- One of two equal fingers that grip a moulding by its sprue.
- Datum: the gripper jaw's centre, at the height of the gripper body's underside; x outward, z up. The finger slides below that underside and must clear it.
- Jaw: 8 mm thick, 14 mm wide, ending at z -17. The finger goes on its outer face, x = 4, with M4 threads at z -5.5 and -13.5.
- Closing moves each jaw 8 mm inward, from 13 mm off the gripper's centre. The pads must then just meet.
- Pad: rubber, 20 x 14 x 3 mm, near z -52, bonded on.
- Force: up to 240 N on the pad, plus 125 N from the moulding as it is lifted: toward the finger's tip, or across the finger's width when the wrist has swung the gripper up.
- It may knock against a mould.
- 300 a year.

Closed, the jaw's centre is still 5 mm from the middle, so the pad's face must lie at x = -5, well inside the jaw's outer face. The finger is therefore cranked: 7 mm thick beside the jaw, then inward below the jaw's end, and 9 mm thick as far as the pad's middle, from where it tapers to 6 mm at the tip, z -64.

The weakest section is at the lower screw hole: 240 N x 38.4 mm over 78 mm³ is 119 N/mm². The 125 N adds 22 N/mm² either way. Toward the tip it pulls 12.5 mm off the section's middle: 125 N x 12.5 mm over 78 mm³, plus 125 N over 66.5 mm². Across the width it bends the section the other way: 125 N x 38.4 mm over 221 mm³. 7075-T6 stands about three and a half times the sum of 141 N/mm², which leaves something for a knock. The finger is 14 mm wide, like jaw and pad, so it is milled as one profile from plate.

A slot 1 mm deep and 20.2 mm long across the tip takes the pad. Its 2 mm lower lip backs the pad when the 125 N pulls toward the tip. With the wrist swung up, the load runs along the slot, which is open at both ends, and the glue carries it all: 125 N over 20 x 14 mm is 0.45 N/mm². Rubber-toughened cyanoacrylate holds several times that on clean, roughened faces.

The model, in CadQuery:

```python
"""Gripper finger."""

import cadquery as cq

CLEAR = {3: 3.4, 4: 4.5, 5: 5.5, 6: 6.6, 8: 9, 10: 11, 16: 17.5, 20: 22}
JAW_STROKE = 8
JAW = (8, 14, 17)
JAW_X = 13
FINGER_L, FINGER_W, FINGER_T, FINGER_SHANK, FINGER_CRANK = 63, 14, 7, 9, (-21, -30)
FINGER_PAD, PAD_SEAT, PAD_LIP, PAD_PLAY = (20, FINGER_W, 3), 1, 2, 0.2  # a pad is bonded into a slot, whose lower lip backs it toward the tip

FINGER_HOLES = [(0, z) for z in (-5.5, -13.5)]
FINGER_END = -FINGER_L - 1
PAD_AT = (JAW_STROKE - JAW_X + FINGER_PAD[2], 0, FINGER_END + PAD_LIP + (FINGER_PAD[0] + PAD_PLAY) / 2)  # on the floor of its slot

inner, face, (knee, shin) = JAW[0] / 2, PAD_AT[0] - PAD_SEAT, FINGER_CRANK
outer, back = inner + FINGER_T, face + FINGER_SHANK

# a corner's third number is its radius
corners = [
    (inner, -1, 0),
    (outer, -1, 0),
    (outer, knee - 3, 10),
    (back, shin - 4, 10),
    (back, PAD_AT[2], 20),
    (back - 3, FINGER_END, 2),
    (face, FINGER_END, 0),
    (face, shin, 4),
    (inner, knee, 4),
]
finger = (
    cq.Workplane("XZ")
    .polyline([(x, z) for x, z, _ in corners])
    .close()
    .extrude(FINGER_W / 2, both=True)
)
for x, z, radius in corners:
    if radius:
        finger = finger.edges(cq.selectors.NearestToPointSelector((x, 0, z))).fillet(radius)

pad_slot = cq.Workplane("YZ", origin=PAD_AT).rect(FINGER_W, FINGER_PAD[0] + PAD_PLAY).extrude(-PAD_SEAT)
holes = (
    cq.Workplane("YZ", origin=(inner, 0, 0))
    .pushPoints(FINGER_HOLES)
    .circle(CLEAR[4] / 2)
    .extrude(FINGER_T)
)

result = finger.cut(pad_slot).cut(holes)
```
